This part joins a hollow reducer to the forearm of a welding robot and turns with it, ±180°. Datum: the reducer's output face, mm forward.

- Reducer: centring recess Ø40, twelve M4 threads on Ø57.
- Support bearing 90 × 115 × 13, from 0 to 13. Its inner ring must be tight; the outer slides in a housing that ends at 13.
- Forearm tube: seats at 28, centred by a spigot Ø69.96 and 5 long; twelve M5 screws on Ø91, in threes at 27°, 45° and 63° of each quarter, reaching 6 in; a Ø5 dowel at radius 42.
- Cable guide tube: Ø24 through the middle, its flange seated at 14 with three M3 on Ø36.
- Peak torque 98 N m; bending about 110 N m at rest.
- 400 a year.

The M5 screws reach in only 6 mm, and a bearing ring is pressed on. Both favour steel, so the hub is C45, turned from a sawn blank so that its seats run true to each other.

A spigot Ø39.96 centres it in the reducer. Next comes the bearing seat at Ø90.01, with a Ø96 shoulder that touches only the inner ring, then a Ø124 flange for the forearm, 1.5 mm clear of the housing.

The flange is hollowed to Ø70, down to a 14 mm web. The forearm's spigot centres in this recess, and the reducer's screw heads and the guide tube's flange lie hidden in it. At peak torque each M4 takes 98 / 0.0285 / 12 = 290 N, which friction holds. The web's bore is 24.2 mm. A small radial hole in the rim marks the joint's zero.

CAD program (CadQuery, mm):

```python
"""J4 hub."""

import math
import cadquery as cq

PITCH = {3: 0.5, 4: 0.7, 5: 0.8, 6: 1, 8: 1.25, 10: 1.5, 12: 1.75}  # metric coarse
CLEAR = {3: 3.4, 4: 4.5, 5: 5.5, 6: 6.6, 8: 9, 10: 11, 12: 14}  # clearance holes
JIG_POINT = 0.3  # cone of the drill press's 118 degree drills, in diameters


def polar(r, angle):
    return r * math.cos(math.radians(angle)), r * math.sin(math.radians(angle))


def ring(pcd, count, start=0):
    return [polar(pcd / 2, start + 360 * k / count) for k in range(count)]


def tapped(m, engaged, point=0.18):
    """Blind threads for screws that go in by engaged."""
    depth = engaged + 2 * PITCH[m]
    deep = depth + 2.5 * PITCH[m]
    core = round(m - PITCH[m] + 0.001, 1)
    return (
        cq.Workplane("XZ")
        .polyline([
            (0, 1), (m / 2, 1), (m / 2, -depth), (core / 2, -depth),
            (core / 2, -deep), (0, -deep - point * core),
        ])
        .close()
        .revolve(360, (0, 0), (0, 1))
    )


def blind(d, deep, point=0.18):
    """A blind hole; point is the depth of the drill's cone, in diameters."""
    return (
        cq.Workplane("XZ")
        .polyline([(0, 1), (d / 2, 1), (d / 2, -deep), (0, -deep - point * d)])
        .close()
        .revolve(360, (0, 0), (0, 1))
    )


B6818 = (90, 115, 13)
TIGHT = 0.01
COLLAR_R = 62
J4_SEAT_X = 146
J4_OUT = 21
J4_OUT_SPOTS = ring(57, 12)
J4_OUT_X, HUB_END = J4_SEAT_X + J4_OUT, 195
SPIGOT_D = 70
J4_WEB = 14
GUIDE_SPOTS = ring(36, 3)
TUBE_SPOTS, TUBE_DOWEL = [polar(45.5, 90 * k + a) for k in range(4) for a in (27, 45, 63)], (42, 0)
HUB_FRONT = HUB_END - J4_OUT_X

START = -2
CHAMFER = 0.6
PILOT_R = 39.96 / 2
SEAT_R = (B6818[0] + TIGHT) / 2
SHOULDER_R, SHOULDER_END = 96 / 2, B6818[2] + 1.5
BORE_R = 24.2 / 2
SPIGOT_R = SPIGOT_D / 2

# Radius and height, up the outside and back down the inside
hub = (
    cq.Workplane("XZ")
    .polyline([
        (PILOT_R - CHAMFER, START),
        (PILOT_R, START + CHAMFER),
        (PILOT_R, 0),
        (SEAT_R - CHAMFER, 0),
        (SEAT_R, CHAMFER),
        (SEAT_R, B6818[2]),
        (SHOULDER_R - CHAMFER, B6818[2]),
        (SHOULDER_R, B6818[2] + CHAMFER),
        (SHOULDER_R, SHOULDER_END),
        (COLLAR_R - CHAMFER, SHOULDER_END),
        (COLLAR_R, SHOULDER_END + CHAMFER),
        (COLLAR_R, HUB_FRONT - CHAMFER),
        (COLLAR_R - CHAMFER, HUB_FRONT),
        (SPIGOT_R + CHAMFER, HUB_FRONT),
        (SPIGOT_R, HUB_FRONT - CHAMFER),
        (SPIGOT_R, J4_WEB),
        (BORE_R + CHAMFER, J4_WEB),
        (BORE_R, J4_WEB - CHAMFER),
        (BORE_R, START + CHAMFER),
        (BORE_R + CHAMFER, START),
    ])
    .close()
    .revolve(360, (0, 0), (0, 1))
)

# Clearance holes through the web
hub = hub.cut(
    cq.Workplane("XY", origin=(0, 0, J4_WEB + 1))
    .pushPoints(J4_OUT_SPOTS)
    .circle(CLEAR[4] / 2)
    .extrude(-J4_WEB - 2)
)

# Threads in the web and in the front
for x, y in GUIDE_SPOTS:
    hub = hub.cut(tapped(3, 5).translate((x, y, J4_WEB)))
for x, y in TUBE_SPOTS:
    hub = hub.cut(tapped(5, 6).translate((x, y, HUB_FRONT)))

# Reamed dowel hole, drilled 1 deeper
hub = hub.cut(blind(5, 6 + 1).translate((*TUBE_DOWEL, HUB_FRONT)))

# Each joint has a zero hole on both sides of its seam; at the joint's zero they
# line up, and take the two pins of a setting gauge.
hub = hub.cut(
    blind(3, 2.5, JIG_POINT)
    .rotate((0, 0, 0), (0, 1, 0), -90)
    .translate((-COLLAR_R, 0, HUB_FRONT - 7))
)

result = hub
```
